We need 200,000 barrels a year for a mini bike pump, each holding air at 8.3 bar and living in rain and road salt. Measured from the end that takes the rod's end cap, it is 149 mm to the pump head's collar; cap and collar are both 22 mm across, and the head enters with an M20 x 1 spigot, 8.5 mm long, whose 1.5 mm O-ring lies on a 17.8 mm floor, 1 to 3.2 mm from the collar, and whose end traps a valve seat's flange, 18.8 mm across and 1.2 mm thick. A piston with 17.9 mm flanges and an O-ring 19 mm across when free goes in from the cap's end, and its ring runs from 10 mm onwards, while the cap brings a 19.3 mm pilot, 1.2 mm long, and springy barbs, 19.1 mm across and 5.05 to 6.8 mm from its shoulder, which must hold a 150 N pull.

Salt, a smooth bore and low mass point to drawn aluminium, so I use 6063-T6 tube, 22 mm outside and 18.2 mm inside, machined at both ends and then anodised. The bore leaves the piston 0.15 mm a side and closes its ring by 4%.

At the head's end a 20.2 mm land squeezes the O-ring by 20%, and its mouth opens to 21 mm to lead the ring in. The wall there is 0.9 mm, the thinnest under pressure: 0.83 × 10.1 / 0.9 = 9 MPa. Behind the thread a 19 mm pocket, 1.2 mm deep, ends in the step that carries the valve's flange.

At the other end a 19.4 mm seat, 1.4 mm deep, takes the pilot. The barbs' groove is 19.3 mm across and runs from 4.8 to 6.8 mm, so they have 0.25 mm to click in. Tapers 1.4 mm long lead the barbs into the bore, and the piston's ring past the groove.

The model, in FreeCAD:

```python
"""Barrel."""

import FreeCAD as App
import Part
from FreeCAD import Vector

BARREL_D, BARREL_L = 22, 149
BORE = 18.2
BARREL_M, PITCH = 20, 1
GLAND_D, GLAND_L, GLAND_MOUTH, GLAND_LEAD = 20.2, 3.2, 21, 1  # smooth mouth for the head ring
CATCH_D, CATCH_Z, CATCH_W, CAP_MOUTH, LEAD_IN = 19.3, 4.8, 2, 19.4, 1.4  # groove for the end cap's barbs
PILOT_L = 1.2
MOUTH_L, MOUTH_BREAK = PILOT_L + 0.2, 0.2  # its seat in the barrel
SPIGOT_L = 8.5
SEAT_FLANGE = 1.2


def turned(*points):
    """A profile of (radius, z), revolved about Z."""
    profile = Part.makePolygon([Vector(x, 0, z) for x, z in (*points, points[0])])
    return Part.Face(profile).revolve(Vector(0, 0, 0), Vector(0, 0, 1), 360)


r, out, m, core, gland, catch = BORE / 2, BARREL_D / 2, BARREL_M / 2, (BARREL_M - PITCH) / 2, GLAND_D / 2, CATCH_D / 2
head_end = [(GLAND_MOUTH / 2, 0), (gland, GLAND_LEAD), (gland, GLAND_L), (m, GLAND_L + 0.1), (m, SPIGOT_L), (core, SPIGOT_L),
            (core, SPIGOT_L + SEAT_FLANGE), (r, SPIGOT_L + SEAT_FLANGE)]
cap_end = [(r, CATCH_Z + CATCH_W + LEAD_IN), (catch, CATCH_Z + CATCH_W), (catch, CATCH_Z), (r, CATCH_Z), (r, MOUTH_L + LEAD_IN),
           (CAP_MOUTH / 2, MOUTH_L), (CAP_MOUTH / 2, MOUTH_BREAK), (CAP_MOUTH / 2 + MOUTH_BREAK, 0)]

result = turned((out - 0.2, 0), (out, 0.2), (out, BARREL_L - 0.2), (out - 0.2, BARREL_L), *[(x, BARREL_L - z) for x, z in head_end], *cap_end)
Part.show(result)
```
